- Closes the hollow cheek on each side of a robot arm's shoulder; one of the two hides a lead and its coupler. It comes off for service.
- Datum: shoulder axis x = y = 0; the cheek's rim is z = 0, outward +z.
- Cheek rim: radius 23.5 round the axis, running down to y -52.5, where it is 48 wide with 4 mm corners. Its wall is 2 thick; the pocket behind ends at y -42.
- Bosses for 2 mm thread-forming screws, flush with the rim: (0, 17.5), (±17.5, -21), (±17.5, -38.5).
- Coupler: lies loose in a nest at x 0, from y -39.5 to -23.5, its top at z -4. It must not climb out.
- The cheek turns about a vertical axis 41 mm behind the rim, close to pupils' hands.
- No load beyond handling.
- Two per arm, 6,000 a year; one shape should fit both sides.

Nothing loads this cover, so it is a thin cap: PC-ABS in a plain two-plate mould parted at the rim, with a 1.8 mm roof and 4 mm high.

A square edge would sweep a 51 mm radius past the pupils' fingers. A chamfer 6 wide and about 3 deep brings that down to about 48.5 and leaves no sharp corner. The five screws sit at the chamfer's inner edge, in 6.6 mm posts with sunk seats, so that their heads don't stand proud.

A lip 1 mm thick and 1.5 deep drops inside the cheek's wall and locates the cover. It stops at y -41.5, because the pocket ends there. One rib reaches down to z -3.7, 0.3 above the coupler, and so keeps it in its nest. The outline is symmetrical about the arm's centre line, so the same piece fits both cheeks.

CAD program (CadQuery, mm):

```python
"""Cheek cover."""

import math
import cadquery as cq

SHOULDER_Z = 138
WALL = 2
SLOPE = 0.012
BEVEL_WIDE, BEVEL_DEEP = 6, 4  # the broad chamfer of covers and links
COVER_ROOF, COVER_FLOOR, LIP, LIP_HIGH, PLAY = 1.8, 1.3, 1, 1.5, 0.1
CLEAR = 2.3
HEAD_ROOM = 4.2
POST = 6.6
SWING_GAP = 1
BUS_PLUG = 8.6
SOCKET_UNDER = 2.4
SOCKET_OVER = 2.8
COUPLER_LONG = 9
BASE_TOP = 84.5
CHEEK_R, CHEEK_IN, CHEEK_OUT, CHEEK_CORNER = 23.5, 29.5, 41, 4
PLATFORM_TOP = -36.5
LID_HIGH = 5.5
YOKE_FOOT = BASE_TOP + SWING_GAP - SHOULDER_Z
WEB_TOP = PLATFORM_TOP - LID_HIGH
CHEEK_SCREWS = [(0, CHEEK_R - BEVEL_WIDE), *[(side * (CHEEK_R - BEVEL_WIDE), y) for side in (-1, 1) for y in (-21, -38.5)]]
CHEEK_FLOOR = CHEEK_IN + 2.3
CHEEK_COUPLER = (0, -39.5)


def belt(circles, z):
    """The outline that a belt takes round circles (x, y, r), listed anticlockwise."""
    pairs = list(zip(circles, circles[1:] + circles[:1]))
    turns = [math.atan2(b[1] - a[1], b[0] - a[0]) - math.acos((a[2] - b[2]) / math.dist(a[:2], b[:2])) for a, b in pairs]
    rim = lambda c, t: (c[0] + c[2] * math.cos(t), c[1] + c[2] * math.sin(t))
    outline = cq.Workplane("XY", origin=(0, 0, z)).moveTo(*rim(circles[0], turns[-1]))
    for (a, b), t0, t1 in zip(pairs, turns[-1:] + turns, turns):
        outline = outline.threePointArc(rim(a, t0 + (t1 - t0) % math.tau / 2), rim(a, t1)).lineTo(*rim(b, t1))
    return outline.close().val()


def inset(circles, by):
    return [(x, y, r - by) for x, y, r in circles]


def oblong(x0, x1, y0, y1, r=0.5):
    return [(x0 + r, y0 + r, r), (x1 - r, y0 + r, r), (x1 - r, y1 - r, r), (x0 + r, y1 - r, r)]


def slot(x, y, long, wide, r=0.5):
    return oblong(x - long / 2, x + long / 2, y - wide / 2, y + wide / 2, r)


def stack(*levels):
    """Straight flanks from outline to outline; a level is (height, circles)."""
    return cq.Workplane(obj=cq.Solid.makeLoft([belt(circles, z) for z, circles in levels], True))


def prism(circles, tip, root):
    """A drafted rib that has this outline at its tip and widens toward its root."""
    return stack((tip, circles), (root, inset(circles, -SLOPE * abs(root - tip))))


def bosses(points, d, tip, root):
    high = root - tip
    boss = cq.Solid.makeCone(d / 2, d / 2 + SLOPE * high, high, cq.Vector(0, 0, tip))
    return cq.Workplane(obj=cq.Compound.makeCompound([boss.translate(cq.Vector(x, y, 0)) for x, y in points]))


def cover(outline, screws, coupler, depth, lip_from):
    """A chamfered cap on z = 0 with a lip underneath and sunk screws; outline gives its circles at an inset.
    A rib keeps the coupler in its nest, whose floor is depth below."""
    lip = WALL + PLAY + 0.1
    cap = stack((0, outline(0)), (0.8, outline(0.05)), (BEVEL_DEEP, outline(BEVEL_WIDE)))
    beyond = cq.Workplane("XY").box(198, 99 + lip_from, 18, centered=(True, False, True)).translate((0, -99, 0))
    tongue = stack((-LIP_HIGH, outline(lip + 0.15)), (0, outline(lip))).cut(beyond)
    hollow = stack(
        (-LIP_HIGH - 0.1, outline(lip + LIP + 0.1)),
        (0, outline(lip + LIP + 0.15)),
        (BEVEL_DEEP - COVER_ROOF, outline(BEVEL_WIDE + 0.7)),
    )
    whole = stack((0, outline(1)), (BEVEL_DEEP - 1, outline(BEVEL_WIDE)))
    posts = bosses(screws, POST, 0, BEVEL_DEEP).intersect(whole)
    heads = bosses(screws, HEAD_ROOM, COVER_FLOOR, BEVEL_DEEP + 1)
    holes = cq.Workplane("XY").pushPoints(screws).circle(CLEAR / 2).extrude(COVER_FLOOR)
    x, y = coupler
    rib = prism(
        slot(x, y + COUPLER_LONG / 2, BUS_PLUG, 1, 0.3),
        SOCKET_UNDER + SOCKET_OVER + 3 * PLAY - depth,
        BEVEL_DEEP - 1,
    )
    return cap.union(tongue).cut(hollow).union(posts).cut(heads).cut(holes).union(rib)


def cheek(by, foot=YOKE_FOOT, corner=CHEEK_CORNER):
    half, r = CHEEK_R - by - SLOPE * (foot + by), max(corner - by, 0.8)
    return [(r - half, foot + by + r, r), (half - r, foot + by + r, r), (0, 0, CHEEK_R - by)]


result = cover(cheek, CHEEK_SCREWS, CHEEK_COUPLER, CHEEK_OUT - CHEEK_FLOOR, WEB_TOP + 0.5)
```
